A guitar capo's lever needs its pivot. The lever's lug turns between two aluminium cheeks, each 1.4 mm thick, with their outer faces 12.5 mm apart and their inner faces 9.7 mm apart. The far cheek and the lug have 4.5 mm holes, both opened to 5 mm by a 90° countersink on the far side; the near cheek has a 3 mm hole.

The worst load is a snap shut, estimated at 400 N across the pivot and shared by the two cheeks. The lug must stay free to turn, with little shake, for some 100,000 squeezes, and the pivot must never work loose or come apart in the player's hand. Its ends may stand out 3.5 mm in total and will be seen, so they should be smooth and bear sweat. We build 100,000 capos a year with one pivot each.

The holes suggest a stepped rivet, fitted from the far side and closed at the near one. I make it in C10C steel, cold-headed and nickel-plated, because that steel is soft enough to roll over.

The shank is 4.4 mm, 0.1 mm under its holes. It steps to a 2.9 mm tail 0.05 mm short of the near cheek's inner face. Closing the rivet draws that cheek onto the step, so the lug isn't pinched.

The tail's end is hollow, 2 mm across, and rolls out to 4.5 mm. The hollow stops 0.25 mm before the step, so the tail is solid where it is sheared: 200 N on 6.6 mm² is 30 MPa.

A low domed head, 7 mm across and 1.4 mm high, closes the far side. The 0.2 mm radius under it sits in the countersink. Head and roll together stand out 1.9 mm.

The model, in CadQuery:

```python
"""Rivet."""

import math

import cadquery as cq

WIDTH = 12.5
SLOT = 9.7
PIVOT_HOLE = 4.5
TAIL_HOLE = 3
ROLL_D, ROLL_HIGH, BORE, BORE_DEEP = 4.5, 0.5, 2, 0.6
RIVET_PLAY, HEAD_D, HEAD_HIGH, HEAD_RIM, HEAD_FILLET, BORE_CONE = 0.1, 7, 1.4, 0.5, 0.2, 0.6
SHANK_R, TAIL_R, SHOULDER = ((size - RIVET_PLAY) / 2 for size in (PIVOT_HOLE, TAIL_HOLE, SLOT))

side = WIDTH / 2
dome_high = HEAD_HIGH - HEAD_RIM
dome_r = ((HEAD_D / 2) ** 2 + dome_high**2) / (2 * dome_high)
half_angle = math.asin(HEAD_D / 2 / dome_r) / 2
dome_middle = (
    dome_r * math.sin(half_angle),
    -side - HEAD_HIGH + dome_r * (1 - math.cos(half_angle)),
)

rivet = (
    cq.Workplane("XZ")
    .moveTo(0, -side - HEAD_HIGH)
    .threePointArc(dome_middle, (HEAD_D / 2, -side - HEAD_RIM))
    .lineTo(HEAD_D / 2, -side)
    .lineTo(SHANK_R, -side)
    .lineTo(SHANK_R, SHOULDER)
    .lineTo(TAIL_R, SHOULDER)
    .lineTo(TAIL_R, side)
    .lineTo(ROLL_D / 2, side)
    .threePointArc(((ROLL_D + BORE) / 4, side + ROLL_HIGH), (BORE / 2, side))
    .lineTo(BORE / 2, side - BORE_DEEP)
    .lineTo(0, side - BORE_DEEP - BORE_CONE)
    .close()
    .revolve(360, (0, 0, 0), (0, 1, 0))
)

# both edges of the head's rim and the corner under the head
rivet = rivet.edges(
    cq.selectors.BoxSelector((-0.5, -0.5, -side - HEAD_RIM - 0.1), (0.5, 0.5, -side + 0.1))
).fillet(HEAD_FILLET)

result = rivet
```
